Inside a small quadcopter, one piece must roof and guide a 25 x 42 x 9 mm battery and carry the 38 x 42 mm control board, whose gyro must not rock. Heights are from the battery's underside and lengths from the craft's middle: the battery runs from 23.5 mm ahead to 18.5 mm behind, four posts with tops at 9.7 mm stand 17 mm either side, 1 mm ahead and 30 mm behind, and the board's holes are 13.8 mm either side, 13.3 mm ahead and 20.3 mm behind. The battery comes in from the rear between the hatch's jambs, which start 35.8 mm behind. The hatch door's 2.6 mm pins lie 16 mm behind at -0.9 mm and need holding down on the belly's floor at -2.3 mm, a switch 17 mm right and 8 mm behind, top at 1.6 mm, and a socket 17 mm left and 10 mm ahead, top at 2.4 mm, are pushed from below, and the board's two 1.3 mm supply wires get tugged; 300,000 a year.

The gyro asks for a stiff, flat stand, so this is an ABS moulding screwed to all four posts through 1.3 mm lugs. Four drafted pillars hold the board 18.5 mm up, clear of the wires beneath it.

The roof is 1.1 mm thick with windows to save weight. Side walls 26 mm apart give the battery 0.5 mm a side, and flare at the rear so that it finds its way in. Arches in the walls save more weight. Notches in their lower edges close over the door's pins, so the tray is also the hinge's upper half.

Two fins reach out over the switch and the socket and back them against a push.

For the supply wires, three fingers form two slots 1.0 mm wide. Each 1.3 mm wire is pressed past a small barb and stays pinched, so a tug ends there and not at the solder.

The model, in build123d:

```python
"""Board tray. From the craft's middle x runs to the left and y to the rear; the battery's underside is at z = 53."""

import functools
import math
from build123d import *

DRAFT = 0.6
PILOT_D = 1.1
CLEAR_D = 1.6
BOSS_D = 3.2
SKIN = 0.7  # thickness of the belly's floor
BELLY_Z = 50
FLOOR = BELLY_Z + SKIN
CELL, CELL_Y, CELL_Z, CELL_PLAY = (25, 42, 9), -2.5, 53, 0.5  # 3.7 V 500 mAh pouch
BAY_W, BAY_TOP = CELL[0] + 2 * CELL_PLAY, CELL_Z + CELL[2] + 0.7
HINGE_Y = 16
HINGE_PIN_D = 2.6
HINGE_Z = FLOOR + HINGE_PIN_D / 2 + 0.1
LINTEL_Y = (35.8, 37)
SWITCH = (3.7, 8.6, 3.6)
SWITCH_AT = (-17, 8)
JACK = (3.2, 5.5, 4.4)
JACK_AT = (17, -10)
SEAT_Z = FLOOR + 0.3
TRAY_SCREW_X, TRAY_SCREW_Y = 17, (-1, 30)  # the tray stands on four posts, so that the gyro's board can't rock
TRAY_SCREWS = [(side * TRAY_SCREW_X, y) for y in TRAY_SCREW_Y for side in (1, -1)]
TRAY_END, TRAY_WINDOWS, TRAY_FLARE = LINTEL_Y[0] - 0.3, ((-21, -8), (-3, 11), (14, 40)), (0.6, 2)
TRAY_T, LUG_T, TRAY_ARCHES, ARCH_Z = 1.1, 1.3, ((-19.5, -5), (-1, 12), (22.5, 31)), 58.5
CLIP_X, CLIP_Y, CLIP_H, CLIP_SLOT, CLIP_BARB = (-11, -8.9), (25.5, 28.5), 3.4, 1, 0.15  # two slots that pinch the flying lead's wires
BOARD_Y = 3.5
BOARD_Z = 71.5
BOARD_HOLES = (27.6, 33.6)
LOW = (Align.CENTER, Align.CENTER, Align.MIN)


def pin(d, z0, z1, draft=0, mode=Mode.ADD):
    """A round boss or hole along z, d across at z0, that widens toward z1 by its draft."""
    far = d + 2 * abs(z1 - z0) * math.tan(math.radians(draft))
    with Locations((0, 0, min(z0, z1))):
        if draft:
            Cone(*((d / 2, far / 2) if z1 > z0 else (far / 2, d / 2)), abs(z1 - z0), align=LOW, mode=mode)
        else:
            Cylinder(d / 2, abs(z1 - z0), align=LOW, mode=mode)


def block(x, y, z, draft=0, mode=Mode.ADD):
    """A block between two values each of x, y and z, at size at its first z, that widens toward the second by its draft."""
    grow = abs(z[1] - z[0]) * math.tan(math.radians(draft))
    (x0, x1), (y0, y1) = sorted(x), sorted(y)
    ends = [Wire.make_polygon([(x0 - g, y0 - g, h), (x1 + g, y0 - g, h), (x1 + g, y1 + g, h), (x0 - g, y1 + g, h)]) for g, h in zip((0, grow), z)]
    add(Solid.make_loft(ends, ruled=True) if draft else Solid.make_box(x1 - x0, y1 - y0, abs(z[1] - z[0]), Plane((x0, y0, min(z)))), mode=mode)


def prism(plane, corners, span, mode=Mode.ADD):
    """An outline in that plane, drawn out along its normal between two values."""
    face = Face(Wire.make_polygon([plane.from_local_coords((u, v, span[0])) for u, v in corners]))
    add(Solid.extrude(face, plane.z_dir * (span[1] - span[0])), mode=mode)


def about(middle, size):
    return middle - size / 2, middle + size / 2


def board_screws():
    return [(x * BOARD_HOLES[0] / 2, BOARD_Y + y * BOARD_HOLES[1] / 2) for x in (1, -1) for y in (1, -1)]


@functools.cache
def make_tray():
    front, top = CELL_Y - CELL[1] / 2 - CELL_PLAY, BAY_TOP + TRAY_T
    outer = BAY_W / 2 + 0.1 + TRAY_T
    with BuildPart() as tray:
        block(about(0, 2 * outer), (front - TRAY_T - 0.1, TRAY_END), (FLOOR + 0.15, top), DRAFT)
        block(about(0, BAY_W), (front, TRAY_END + 1), (BAY_TOP, FLOOR), DRAFT, Mode.SUBTRACT)
        with BuildSketch(Plane.XY.offset(BAY_TOP)):
            for x, y in TRAY_SCREWS:
                with Locations((x - math.copysign(1.5, x), y)):
                    SlotCenterToCenter(3, BOSS_D + 0.8)
        extrude(amount=LUG_T)
        with Locations(*board_screws()):
            pin(BOSS_D - 0.2, BOARD_Z, BAY_TOP, DRAFT)
            pin(PILOT_D + 0.05, BOARD_Z, BAY_TOP + TRAY_T, -DRAFT, Mode.SUBTRACT)
        with Locations(*TRAY_SCREWS):
            pin(CLEAR_D, BAY_TOP, BAY_TOP + LUG_T, mode=Mode.SUBTRACT)
        for side in (1, -1):  # the walls run on to the jambs, and flare there
            prism(Plane.XY, [(0, TRAY_END - TRAY_FLARE[1]), (side * BAY_W / 2, TRAY_END - TRAY_FLARE[1]), (side * (BAY_W / 2 + 1.5 * TRAY_FLARE[0]), TRAY_END + TRAY_FLARE[1] / 2), (0, TRAY_END + 1)],
                  (FLOOR, top), Mode.SUBTRACT)
        for span in TRAY_WINDOWS:
            block(about(0, BAY_W - 2.6), span, (BAY_TOP, BAY_TOP + LUG_T), mode=Mode.SUBTRACT)
        for span in TRAY_ARCHES:
            block(about(0, 3 * outer), span, (ARCH_Z, FLOOR), 5, Mode.SUBTRACT)
        block(about(0, BAY_W - 7), about(front, 4), (ARCH_Z, FLOOR), 5, Mode.SUBTRACT)
        block(about(0, 3 * outer), about(HINGE_Y, HINGE_PIN_D + 0.2), (FLOOR, HINGE_Z + HINGE_PIN_D / 2 + 0.1), mode=Mode.SUBTRACT)  # bearings of the door's pins
        for (x, y), size in ((SWITCH_AT, SWITCH), (JACK_AT, JACK)):  # fins that back the switch and the camera's socket against a push from below
            block((math.copysign(outer - 0.5, x), x - math.copysign(0.7, x)), about(y, TRAY_T + 0.2), (SEAT_Z + size[2] + 0.1, top), DRAFT)
        # The flying lead's strain relief: three fingers on a bracket. Each wire is pressed down past a barb into a slot narrower than itself
        finger, crest = CLIP_X[1] - CLIP_X[0] - CLIP_SLOT, top + CLIP_H
        sides = (CLIP_X[0] - CLIP_SLOT / 2 - finger, CLIP_X[1] + CLIP_SLOT / 2 + finger)
        prism(Plane.XY, [(-BAY_W / 2, CLIP_Y[0] - 6), (sides[1], CLIP_Y[0] - 0.5), (sides[1], CLIP_Y[1]), (-BAY_W / 2, CLIP_Y[1])], (BAY_TOP, top))
        block(sides, CLIP_Y, (top, crest), -DRAFT)
        for x, out in zip(CLIP_X, (-1, 1)):
            half, barb = CLIP_SLOT / 2, top + CELL_WIRE + 0.6
            slot = [(-half, top), (half, top), (half, barb - 0.4), (half - CLIP_BARB, barb), (half + 0.25, crest), (-half - 0.25, crest), (-half, barb)]
            prism(Plane.XZ, [(x + out * u, z) for u, z in slot], (-CLIP_Y[1], -CLIP_Y[0]), Mode.SUBTRACT)
    return tray.part


CELL_WIRE = 1.3

result = make_tray()
```
